Where each landing-gear bracket leaves the drone's hull, rain must stay out (IP54). Design the seal round it.

Take the lower edge of the upper hull, at the bracket's centreline, as datum. The bracket there is a plain aluminium block 29.1 mm wide and 21.5 mm high, with square edges. The hull has a groove round its top and sides: 33.3 mm wide and 23.6 mm high overall, and 3 mm long in the direction in which the bracket passes through. Below the datum a flat foam gasket already seals the joint.

The upper hull, with your seal in it, is lowered over the bracket and lifted off again for service. Nothing else loads the seal. We need 200 a year.

The seal has to fill a 2.1 mm gap on three sides and let a square block slide in from below. Closed-cell foam does that with little force and takes up no water. It is laser cut from 3 mm sheet, which matches the groove's length and needs no tool.

The shape is an arch that fills the groove, 33.3 × 23.6 mm outside. Its strip is 3 mm wide, so the bracket squeezes it to 2.1 mm, or 30%, at the top and on both sides. The bottom is open, and the two feet stand on the flat gasket to complete the ring. Contact adhesive holds the arch to the top and sides of the groove, as the bracket would otherwise push its feet up when the hull is lowered, and could drag it out when the hull is lifted off. The feet stay unglued, so that they part from the gasket.

The bracket's upper edges would start a tear in sharp inner corners. A 1.2 mm hole at each corner spreads that strain.

The part in build123d (millimetres):

```python
"""Bracket seal."""

from build123d import *

ARM_Z = 280
CLAMP_H = 14.5
DECK_Z = ARM_Z - CLAMP_H
LUG_SEAT = 287
WIPER_T = 3
WIPER_W = 3
WIPER_GAP = 2.1
LEG_D = 22
EAR_T = 3.5
BRACKET_W = LEG_D + 0.1 + 2 * EAR_T
CUT = Mode.SUBTRACT


def rounds(d, z0, z1, points=((0, 0),), mode=Mode.ADD, plane=Plane.XY):
    """Bosses or holes from z0 to z1."""
    with BuildSketch(plane.offset(z0)) as sketch:
        with Locations(*points):
            Circle(d / 2)
    extrude(sketch.sketch, z1 - z0, mode=mode)


def holes(d, z0, z1, points=((0, 0),), plane=Plane.XY):
    rounds(d, z0, z1, points, CUT, plane)


def blocks(w, h, z0, z1, points=((0, 0),), r=0, mode=Mode.ADD, plane=Plane.XY):
    """Pads or pockets from z0 to z1, with corners of radius r."""
    with BuildSketch(plane.offset(z0)) as sketch:
        with Locations(*points):
            RectangleRounded(w, h, r) if r else Rectangle(w, h)
    extrude(sketch.sketch, z1 - z0, mode=mode)


w, h = BRACKET_W + 2 * WIPER_GAP, LUG_SEAT + WIPER_GAP - DECK_Z
with BuildPart() as seal:
    blocks(w, h, 0, WIPER_T, [(0, h / 2)])
    blocks(w - 2 * WIPER_W, h, 0, WIPER_T, [(0, h / 2 - WIPER_W)], mode=CUT)
    holes(1.2, 0, WIPER_T, [(s * (w / 2 - WIPER_W), h - WIPER_W) for s in (-1, 1)])  # keep the bracket's edges from tearing it

result = seal.part
```
